- Holds the fixed end of an energy chain beside an upright lift column. The chain hangs down from it and feeds a moving head.
- Datum: centreline of the slot in the column's flank, at the level of the chain's end; depth is measured out from the flank.
- Column: flank 30 mm wide with a 6 mm T-slot running upright; M4 slot nuts, 5.8 mm long in the slot.
- Chain's end bracket: 15 mm thick, 24 wide, 24 high. Its mounting face stands 21.5 mm to one side of the slot and looks back toward it. One M4 thread in that face, 39.9 mm out from the flank.
- Load: 20 N along the chain, 5 N across it, reversing with every stroke.
- 40 a year; dry, indoors.

The bracket's face stands square to the column's flank, so the plainest answer is an angle with one bend. It is laser cut from 1.9 mm mild steel, 24 mm wide like the chain, bent to an inside radius of 1.9 mm and zinc plated.

The foot is 27.5 mm long and lies on the flank. Its two 4.5 mm holes sit 21.5 mm from the heel, on the slot's line and 12 mm apart along it, so the chain cannot turn the bracket and both nuts find room.

The leg stands out 51.9 mm, far enough to back the chain's whole width, with one 4.5 mm hole at 39.9 mm. The chain's 20 N pull acts in the plane of the leg, where 24 mm of depth leaves only 4 MPa. The 5 N across it bends the thin way: 200 N mm, or 14 MPa.

The model, in FreeCAD:

```python
"""Lower anchor. Its origin is the heel, level with the flank and 21.5 mm from the slot's centreline; x runs toward the slot, y down the column and z out from the flank."""

import math

import FreeCAD as App
import Part
from FreeCAD import Vector

REAR = Vector(1, 0, 0)
AWAY = Vector(0, 1, 0)
UP = Vector(0, 0, 1)
SIDES = (-1, 1)
CLEARANCE = {3: 3.4, 4: 4.5, 5: 5.5, 6: 6.6, 8: 9}
SLAB = 7.94

COLUMN_W = 40
LIFT_Y = 56
COLUMN_X = 55
SCREW_X = 131
CARRIAGE_W = 60
ARM_TAP_X = 6.5 + 10.5  # in the lower carrier's flank
CHAIN_W = 24
CHAIN_H = 15
CHAIN_R = 48
ANCHOR_T, ANCHOR_W, ANCHOR_SCREW_OFF, ANCHOR_SCREW, ANCHOR_REACH, ANCHOR_EDGE = 1.9, 24, 6, 18.5, 22, 6
ARM_Y = LIFT_Y + CARRIAGE_W / 2 + SLAB / 2

# The heel of the angle on the carriage
carriage_anchor = Vector(SCREW_X + ARM_TAP_X - ANCHOR_SCREW, ARM_Y + SLAB / 2, 0)
# The middle of the chain's end on the carriage
moving_end = carriage_anchor + Vector(-CHAIN_H / 2, ANCHOR_REACH, 0)
# The middle of the chain's end on the column
fixed_end = moving_end + Vector(-2 * CHAIN_R, 0, 0)
# The heel of the angle on the column's far flank, behind the lower chain
column_anchor = Vector(fixed_end.x + CHAIN_H / 2, LIFT_Y + COLUMN_W / 2, 0)

# From the heel to the screws in the foot, and to the chain's screw
screws = COLUMN_X - column_anchor.x
reach = fixed_end.y - column_anchor.y


def folded(foot, leg, thickness, width):
    """An angle with its heel at the origin, its foot along x and its leg along z; the inside radius is its thickness."""
    y = -width / 2
    outer = 2 * thickness  # also the centre of the bend, in x and z

    def bend(radius):
        middle = outer - radius * math.sqrt(0.5)
        return Part.Arc(
            Vector(outer - radius, y, outer),
            Vector(middle, y, middle),
            Vector(outer, y, outer - radius),
        ).toShape()

    foot_end = Part.makePolygon([
        Vector(outer, y, 0),
        Vector(foot, y, 0),
        Vector(foot, y, thickness),
        Vector(outer, y, thickness),
    ])
    leg_end = Part.makePolygon([
        Vector(thickness, y, outer),
        Vector(thickness, y, leg),
        Vector(0, y, leg),
        Vector(0, y, outer),
    ])
    profile = Part.Wire(foot_end.Edges + [bend(thickness)] + leg_end.Edges + [bend(outer)])
    return Part.Face(profile).extrude(AWAY * width)


anchor = folded(screws + ANCHOR_EDGE, reach + CHAIN_W / 2, ANCHOR_T, ANCHOR_W)

r = CLEARANCE[4] / 2
holes = [Part.makeCylinder(r, ANCHOR_T + 2, Vector(screws, side * ANCHOR_SCREW_OFF, -1), UP) for side in SIDES]
holes.append(Part.makeCylinder(r, ANCHOR_T + 2, Vector(-1, 0, reach), REAR))
anchor = anchor.cut(holes)

result = anchor
Part.show(result)
```
